Under the robot's main deck hangs a small plate that carries the wheel's gearmotor. Please design that plate; we need 20 a year.

Measure x from the robot's centreline and y back from the wheel's middle plane. The gearmotor, 12 mm wide, lies from y = 6 to 30 mm and is pressed flat against the underside with about 20 N, so nothing may stick out there. Its clamp pulls down on two M2 screws at x = ±9.25, y = 19.3.

Above, the plate hangs on metal supports that need a soldered joint: two pins with 1 mm tips at x = ±4.6, y = 10, and a pillar with a 3 mm tip at x = 0, y = 19.3. The tips are 1.5 and 1.3 mm long.

The wheel pushes up with 3 N at y = 0 and twists the plate by up to 0.092 N m about the axle. Leave the motor's terminals at y = 31 free.

Soldered supports and a flat, stiff plate point to circuit board. I use FR4, cut and drilled by the board supplier, with copper lands round the supports. At 1.6 mm thick it swallows both tip lengths, but solder can still bulge below the holes, and a board at the usual lower limit of 1.44 mm leaves the pins' tips 0.06 mm proud. After soldering, the underside must therefore be filed flush at all three supports, so that the motor lies flat.

The outline is a trapezium with rounded corners, drawn round the five fixing points. It leaves 3.6 mm from the screw and pillar centres to the edge, and 2.6 mm ahead of the pins. That makes it 25.7 mm wide at the screws and 15.5 mm long. It ends at y = 22.9, well short of the terminals.

The screws get 2.2 mm clearance holes. The pins get 1.1 mm plated holes and the pillar 3.1 mm, close enough for solder to fill.

At stall the pins share the twist as 0.092 / 0.0092 = 10 N up on one and down on the other. The overhung wheel pulls on the pillar with 3 x 10 / 9.3 = 3.2 N.

CAD program (CadQuery, mm):

```python
"""Motor carrier. The brief's y, back from the wheel, is -y here; z = 0 is the underside, where the motor lies."""

import cadquery as cq

BOARD_T = 1.6
CLEAR = {1.6: 1.8, 2: 2.2, 3: 3.2}  # clearance holes, by thread
EAR_PITCH = 18.5
EAR_Y = -19.3
CARRIER_EAR_R, CARRIER_TAIL_R = 3.6, 2.6
PILLAR_SPOT = (0, EAR_Y)
PILLAR_HOLE = 3.1
PIN_HOLE = 1.1
PIN_SPOTS = [(-4.6, -10), (4.6, -10)]
EAR_SPOTS = [(-EAR_PITCH / 2, EAR_Y), (EAR_PITCH / 2, EAR_Y)]

CARRIER_HOLES = [(EAR_SPOTS, CLEAR[2])]
CARRIER_PLATED = [(PIN_SPOTS, PIN_HOLE), ([PILLAR_SPOT], PILLAR_HOLE)]

tail = CARRIER_EAR_R - CARRIER_TAIL_R
carrier = (
    cq.Workplane("XY")
    .polyline(EAR_SPOTS + [(x, y - tail) for x, y in PIN_SPOTS[::-1]])
    .close()
    .offset2D(CARRIER_EAR_R)
    .extrude(BOARD_T)
)
for spots, d in CARRIER_HOLES + CARRIER_PLATED:
    carrier = carrier.faces(">Z").workplane(origin=(0, 0, 0)).pushPoints(spots).hole(d)

result = carrier
```
